A steering rack must be held up against its pinion without rattling. This part slides in the housing below the rack and supports it.

All heights are from the rack's axis. The rack is ground alloy steel, 21.92 mm in diameter, and slides 48 mm each way. Two bronze bushes, which begin 40 mm to either side of the pinion, guide it with 0.04 mm of play. Its teeth have a pressure angle of 20° and 0.1 mm of backlash. Below it the housing has an upright bore of 17.5 mm. A set screw closes the bore, its flat face 38.15 mm down. A coil spring, 11 mm outside and 17 mm long when fitted, stands on that screw and pushes with 220 N.

Under peak load the pinion presses the rack down with 1.5 kN. The part may then give way by 0.15 mm at most. Greased, closed space; 30 a year.

The rack rubs on this piece at every steering move, so it is phosphor bronze, which runs well on ground steel.

It is a plunger turned to 17.42 mm, which slides in the bore with 0.08 mm of play. A cradle of 22 mm diameter is milled across the top to fit the rack. At 1.5 kN it carries about 1,500 / 224 mm² = 7 MPa.

The spring sits in an 11.5 mm pocket drilled from below. With its floor 21.15 mm under the rack's axis, the spring has its 17 mm, and 10 mm of solid bronze remain under the cradle.

The lower end stops 38 mm down, 0.15 mm above the set screw. Up to 220 N the spring alone should take up the play. Above that, the plunger should land on the screw, with the teeth still in mesh.

The rack's bushes are still plain and round, and prevent both. Closing the backlash takes a lift of 0.1 / (2 × tan 20°) = 0.14 mm, but with 0.04 mm of play such bushes stop the rack after 0.02 mm up or down, and the teeth can still rattle. Before this part is made, the bushes' designer must therefore give them bores 22.3 mm high, measured once they are pressed in; that gives the rack 0.19 mm up and down. Their width must stay 21.96 mm, because the tie rods pull aslant and would knock a loose rack from side to side. So each pressed-in bush is bored again at 21.96 mm, 0.17 mm above and 0.17 mm below its centre. The plunger rises 0.14 mm with the rack, so at assembly the set screw is turned in until it again lies 0.15 mm below the plunger. When the plunger lands there, the rack is 0.15 - 0.14 = 0.01 mm below the middle of its bushes, clear of them and still in mesh. The rack can still tip a little on the plunger when the tie rods slope, so the first car must be steered over bumps to hear whether it knocks.

At 30 a year, bar stock on a lathe and one milling cut need no tooling.

The part in FreeCAD (millimetres):

```python
"""Rack yoke. Cradles the rack under the mesh; its spring holds the rack up against the pinion."""

import FreeCAD as App
import Part
from FreeCAD import Vector

RACK_D = 22
RACK_PLAY = 0.08
YOKE_BORE, YOKE_PLAY, YOKE_Z, YOKE_LIFT = 17.5, 0.08, (-38, -8), 0.15  # under the rack; it can give so far before it meets its adjuster
YOKE_SPRING = (11, 2, 4, 21, 17)
YOKE_POCKET = 11.5
RIGHT = Vector(1, 0, 0)


def rod(at, along, d, length):
    return Part.makeCylinder(d / 2, length, at, along)


ADJUSTER_Z = YOKE_Z[0] - YOKE_LIFT
YOKE_SEAT = ADJUSTER_Z + YOKE_SPRING[4]
UP = Vector(0, 0, 1)

yoke = rod(Vector(0, 0, YOKE_Z[0]), UP, YOKE_BORE - YOKE_PLAY, YOKE_Z[1] - YOKE_Z[0])
yoke = yoke.makeChamfer(0.4, [e for e in yoke.Edges if isinstance(e.Curve, Part.Circle)])

pocket = rod(Vector(0, 0, YOKE_Z[0]), UP, YOKE_POCKET, YOKE_SEAT - YOKE_Z[0])
rack = rod(Vector(-YOKE_BORE, 0, RACK_PLAY / 2), RIGHT, RACK_D, 2 * YOKE_BORE)

result = yoke.cut(pocket).cut(rack)
Part.show(result)
```
